A spray nozzle hangs from a drone's arm on an upright tube. I need the piece that joins this tube to the flat plate above it.

Zero is the plate's underside, measured downwards. The plate is 4 mm thick with a 4.5 mm hole, and an M4 x 12 screw comes down through it. The tube is 18 mm outside and 16 mm inside. Its top is at 8 mm, and it has a 3.2 mm hole right across it at 16 mm, at right angles to the arm. A hose passes 17 mm from the axis on one side.

A knock of 50 N along the arm can hit the tube's lower end, at 201 mm. The hose enters the tube further down, so nothing passes through the top. It hangs in spray mist. Rods get bent, so the tube must come out without disturbing the plate. 400 a year.

Everything here lies round one axis, so this is a lathe part: a 23 mm bar of 6061-T6, bored, tapped and parted off at 24 mm, then cross-drilled and anodised.

The knock makes 50 × 201 mm = 10 N·m at the plate. The socket tilts on its rim, 11.5 mm from the screw, so the screw sees about 870 N. Its M4 thread runs through the whole end wall, 7.5 mm thick.

The tube sits 16 mm deep in an 18.1 mm bore with 2.45 mm of wall round it. The bore's floor is 0.5 mm above the tube's end, so a slightly long tube doesn't stop the cross holes from lining up. A 3.2 mm hole at 16 mm takes one M3 bolt through socket and tube. Undoing it frees a bent rod and leaves the socket on its plate. A 0.4 mm lead-in helps the new one in.

The part in OpenSCAD (millimetres):

```openscad
// Rod socket.

$fn = 96;

LEAD_IN = 0.4;
TUBE_ROOM = 0.5;  // between a tube's sawn end and the floor of its seat, so that the cross holes line up at any length that the saw leaves
GEAR_BORE = 18.1;
GEAR_SLEEVE = 24;
GEAR_FLATS = 23;
ROD_SOCKET_L = 24;
ROD_SOCKET_END = 8;
ROD_BOLT = 8;
ROD_SOCKET_DEPTH = ROD_SOCKET_L - ROD_SOCKET_END + TUBE_ROOM;
eps = 0.01;

// A bore with a lead-in.
module seat(d, depth) {
    rotate_extrude()
        polygon([
            [0, -eps],
            [d / 2 + LEAD_IN + eps, -eps],
            [d / 2, LEAD_IN],
            [d / 2, depth],
            [0, depth]
        ]);
}

difference() {
    translate([0, 0, -ROD_SOCKET_L])
        cylinder(d = GEAR_FLATS, h = ROD_SOCKET_L);
    translate([0, 0, -ROD_SOCKET_L])
        seat(GEAR_BORE, ROD_SOCKET_DEPTH);
    translate([0, 0, -ROD_SOCKET_END])
        cylinder(d = 4, h = ROD_SOCKET_END + eps);
    translate([0, -GEAR_SLEEVE, -ROD_SOCKET_END - ROD_BOLT])
        rotate([-90, 0, 0])
            cylinder(d = 3.2, h = 2 * GEAR_SLEEVE);
}
```
